Lower half of an evaporator's sloping condenser. Distances run up the axis from its sealed end face; the axis slopes 21 degrees.

- The end face meets an O-ring of 46 mm inside diameter. A nut with a 51.8 mm mouth slips over this end; a spring ring, 44 mm bore and 6 mm thick, then pulls from behind, centred at 8.5 mm.
- A rotating 20 mm vapour tube reaches in to 46 mm.
- The upper half, 82 mm outside with a 2.2 mm wall, is fused on at 142 mm.
- Condensate drains into a flask with a 35/20 cup, ball centre 78 mm plumb below the axis at 72 mm.
- A 7 mm glass cooling coil, wound in two layers of 28 and 16 mm mean radius, ends at 110 mm. Its two hoses need GL14 necks there, 52 degrees (inner layer) and 135 degrees (outer layer) round from the underside, counterclockwise as seen from the end face. Followed from the 135-degree neck, the coil winds counterclockwise too.
- Full vacuum; 10 N of glass at 230 mm, 14 N on the drain.
- Solvents, 121 °C autoclave. 1,000 a year.

Condensate must find the drain and not the rotating seal. The body is 82 mm across but the neck only 38 mm inside, so the step between them stands as a weir. The drain opens just above it as a funnel 48 mm wide, narrowing to 24 mm. It leaves at 69 degrees to the axis, which is plumb at the working slope. Only what drips into the neck itself can collect there.

The neck is 44 mm outside with a 3 mm wall and ends in a 51 mm flange, about 5 mm thick, for the spring ring to pull on. The hanging weights bend it with 3.3 N m, under 1 MPa. Vacuum puts about 2 MPa of compression in the 2.2 mm body wall.

Two short 7 mm stubs inside lead from the necks to the coil, ready for fusing. They start 2.5 mm outside the middle of the body wall, measured along their slant, and the necks' 5 mm bores stop 39 mm from the axis; that leaves at least 0.8 mm of glass between coolant and vacuum. With stubs that start at mid-wall and bores that run on to 37 mm, the neck at 135 degrees would leak: its bore would open beside the stub's slanted end, through a slit up to 1.7 mm wide, and coolant would enter the evacuated body. The neck at 52 degrees would keep under 0.1 mm of glass at that place. Borosilicate suits solvents, autoclave and flame. It is lathe-worked and annealed; end face and ball are ground.

The part in CadQuery (millimetres):

```python
"""Condenser jacket.

z runs down the axis: the sealed end face lies at z = -58, the fused end at z = -200. x points to the underside.
"""

from math import asin, cos, degrees, radians, sin, tan
import cadquery as cq

SLOPE = 21
SEAL_SEAT = -54
SEAL_T = 4
GLASS_WALL = 2.2
JACKET_R = 41
NECK_R = 22
FLANGE_R = 25.5
FLANGE_T = 5.1
SHOULDER_Z = -106
FUSE_Z = -200
DRAIN_Z, DRAIN_DROP, DRAIN_R, BALL_R = -130, 78, 12, 17.5  # spherical joint 35/20
COIL_Z = -168
COIL_RADII = (28, 16)
COIL_D = 7
COIL_WALL = 1
COIL_STUB = 9
PORTS = [(135, COIL_Z), (52, COIL_Z)]  # coolant in, coolant out: angle and z
PORT_TOP = 57
PORT_THREAD = (14, 2.5)
DRAIN = cq.Location((0, 0, DRAIN_Z), (0, 1, 0), 90 - SLOPE)


def radial(angle, r, z):
    """A place at radius r whose z axis points outward."""
    return cq.Location((0, 0, 0), (0, 0, 1), angle) * cq.Location((r, 0, z), (0, 1, 0), 90)


def arc(r, z, start, end):
    """Profile points on a sphere about z, between two angles from +z."""
    a, mid, b = ((r * sin(radians(t)), z + r * cos(radians(t))) for t in (start, (start + end) / 2, end))
    return [a, b + mid]


def filled(profile, place=cq.Location()):
    """All that lies between an open (r, z) profile and the axis.

    (u, v) is a corner, (u, v, R) a rounded corner, (u, v, um, vm) an arc through (um, vm).
    """
    outline = cq.Workplane("XZ").moveTo(0, profile[0][1])
    for i, p in enumerate(profile):
        if len(p) == 3:
            here = cq.Vector(*p[:2])
            a, b = ((cq.Vector(*q[:2]) - here).normalized() for q in (profile[i - 1], profile[i + 1]))
            half = a.getAngle(b) / 2
            start, end = (here + d * (p[2] / tan(half)) for d in (a, b))
            mid = here + (a + b).normalized() * (p[2] * (1 / sin(half) - 1))
            outline = outline.lineTo(start.x, start.y).threePointArc((mid.x, mid.y), (end.x, end.y))
        elif len(p) == 4:
            outline = outline.threePointArc(p[2:], p[:2])
        else:
            outline = outline.lineTo(*p)
    body = outline.lineTo(0, profile[-1][1]).close().revolve(360, (0, 0, 0), (0, 1, 0))
    return cq.Workplane(obj=body.val().moved(place))


SEAL_FACE = SEAL_SEAT - SEAL_T


def blown(profiles, arms=()):
    """A vessel and its side arms, each arm as (place, outer, inner)."""
    glass = filled(profiles[0])
    for place, outer, _ in arms:
        glass = glass.union(filled(outer, place))
    glass = glass.cut(filled(profiles[1]))
    for place, _, inner in arms:
        glass = glass.cut(filled(inner, place))
    return glass


def drain_arm():
    return (DRAIN, [(24, 22), (24, 37, 6), (DRAIN_R, 52, 10), (DRAIN_R, DRAIN_DROP - 6.5), (BALL_R - 1, DRAIN_DROP - 6.5), *arc(BALL_R, DRAIN_DROP, 100, 40)],
            [(21.8, 21), (21.8, 36, 5), (DRAIN_R - 2.2, 51, 10), (DRAIN_R - 2.2, DRAIN_DROP - 5), (14, DRAIN_DROP - 1, 3), (10, DRAIN_DROP + 11), (10, DRAIN_DROP + BALL_R)])


def port_arm(angle, z):
    r = PORT_THREAD[0] / 2
    return (radial(angle, 0, z), [(r + 2.5, JACKET_R - 1.5), (r, JACKET_R + 1.5, 4), (r, PORT_TOP)],
            [(2.5, JACKET_R - 2), (2.5, JACKET_R + 1), (4, JACKET_R + 3), (4, PORT_TOP + 1)])


def jacket_profiles():
    bore = NECK_R - 3
    return ([(JACKET_R, FUSE_Z), (JACKET_R, SHOULDER_Z, 12), (NECK_R, SHOULDER_Z + 3, 5), (NECK_R, SEAL_FACE - FLANGE_T - 1.3, 2), (FLANGE_R, SEAL_FACE - FLANGE_T, 1), (FLANGE_R, SEAL_FACE)],
            [(JACKET_R - GLASS_WALL, FUSE_Z - 1), (JACKET_R - GLASS_WALL, SHOULDER_Z - 2, 10), (bore, SHOULDER_Z + 1, 7), (bore, SEAL_FACE + 1)])


def coil_lead(port):
    """A coil end leaves its helix along the tangent and meets the jacket under a port: the place there (z points back along the tangent)."""
    wall, r = JACKET_R - GLASS_WALL / 2, COIL_RADII[port]
    slant = degrees(asin(r / wall))
    return cq.Location((0, 0, 0), (0, 0, 1), PORTS[port][0]) * cq.Location((wall, 0, COIL_Z)) * radial(180 + (-slant, slant)[port], 0, 0)


def coil_stubs():  # the coil is fused to these; they start 2.5 outside mid-wall, so that glass closes round their slanted ends
    return [(coil_lead(port), [(COIL_D / 2, -2.5), (COIL_D / 2, COIL_STUB)], [(COIL_D / 2 - COIL_WALL - 0.2, -0.5), (COIL_D / 2 - COIL_WALL, COIL_STUB + 1)]) for port in (0, 1)]


necks = [port_arm(*port) for port in PORTS]
jacket = blown(jacket_profiles(), [drain_arm(), *necks])
for place, outer, _ in coil_stubs():
    jacket = jacket.union(filled(outer, place))
for place, _, inner in coil_stubs() + necks:
    jacket = jacket.cut(filled(inner, place))

result = jacket
```
